A treadmill belt is tensioned at both ends of its rear roller, but the inner end lies between two belts where no hand can reach. We want to turn an eccentric cam there from the outer side, and lock it there too.

The belt frame has two parallel steel plates, each 4 mm thick, 488 mm over their outer faces. Clear holes in them will be cut to suit you. The cam is a disc 76 mm across and 10 mm thick that runs just outside the inner plate, with 0.5 mm of play. Its hole is 16 mm, 22 mm off the disc's centre. Outside the outer plate there are 60 mm of room, for an open spanner and a standard thin M16 nut on a 3 mm washer.

The roller pushes on the cam with 1.7 kN. Dry indoor use, 50 a year.

The cam must be turned and then held, so the spindle carries torque along its length and clamps at the far end. The roller's push alone gives up to 1.7 kN x 22 mm = 37 N m. Turning the cam against it also meets friction at the cam's rim and in the inner plate's hole: at a coefficient of 0.2, 1.7 kN x 0.2 x (38 + 11) mm = 17 N m, so about 54 N m in all.

I use 22 mm bright S355 bar, 526.5 mm over all. At the inner end it steps down to 15.9 mm for the cam's hole, with a chamfer at the tip where the cam is welded on. At the outer end a shoulder bears on the inside of the outer plate, and a 16 mm end with an M16 thread passes through. Tightening the nut pinches the plate between shoulder and washer and locks the cam at any angle. The shoulder also sets the cam's 0.5 mm of play.

Two flats, 13 mm apart and 12 mm long, take the spanner beyond the nut. There the 54 N m give about 125 MPa, and S355 yields in shear at about 200 MPa. Both ends are turned, the flats milled, and the whole is zinc-plated with its cam.

CAD program (build123d, mm):

```python
"""Tension spindle. From its cam's face. It crosses the belt frame, so that a spanner outside tensions the belt's inner side; its nut locks it to the outer cheek."""

from build123d import *

CHEEK_IN = 15
CHEEK_OUT = 503
CHEEK_T = 4
CAM_T = 10
CAM_PLAY = 0.5
SPINDLE_D = 22
SPINDLE_END = 16
SPINDLE_END_L = 32
SPINDLE_FLATS = (13, 12)
SIDES = (-1, 1)
SPINDLE_L = CHEEK_OUT - CHEEK_T - CHEEK_IN + CAM_PLAY


def contour(points):
    """A turned piece's half section from (diameter, z) pairs."""
    with BuildSketch(Plane.XZ) as s:
        Polygon(*((d / 2, z) for d, z in points), align=None)
    return s.sketch


SPINDLE_TIP = SPINDLE_L + SPINDLE_END_L
SPINDLE_INNER = [(SPINDLE_END - 4, -CAM_T), (SPINDLE_END - 0.1, 2 - CAM_T), (SPINDLE_END - 0.1, 0), (SPINDLE_D, 0)]  # the cam is welded in the chamfer
SPINDLE_OUTER = [(SPINDLE_END - 3, SPINDLE_TIP), (SPINDLE_END, SPINDLE_TIP - 1.5), (SPINDLE_END, SPINDLE_L), (SPINDLE_D - 1, SPINDLE_L), (SPINDLE_D, SPINDLE_L - 0.5)]

flats, long = SPINDLE_FLATS
with BuildPart() as p:
    revolve(contour([(0, -CAM_T), *SPINDLE_INNER, *SPINDLE_OUTER[::-1], (0, SPINDLE_TIP)]))
    with Locations(*((0, s * (flats + 10) / 2, SPINDLE_TIP - long / 2) for s in SIDES)):
        Box(SPINDLE_D, 10, long, mode=Mode.SUBTRACT)

result = p.part
```
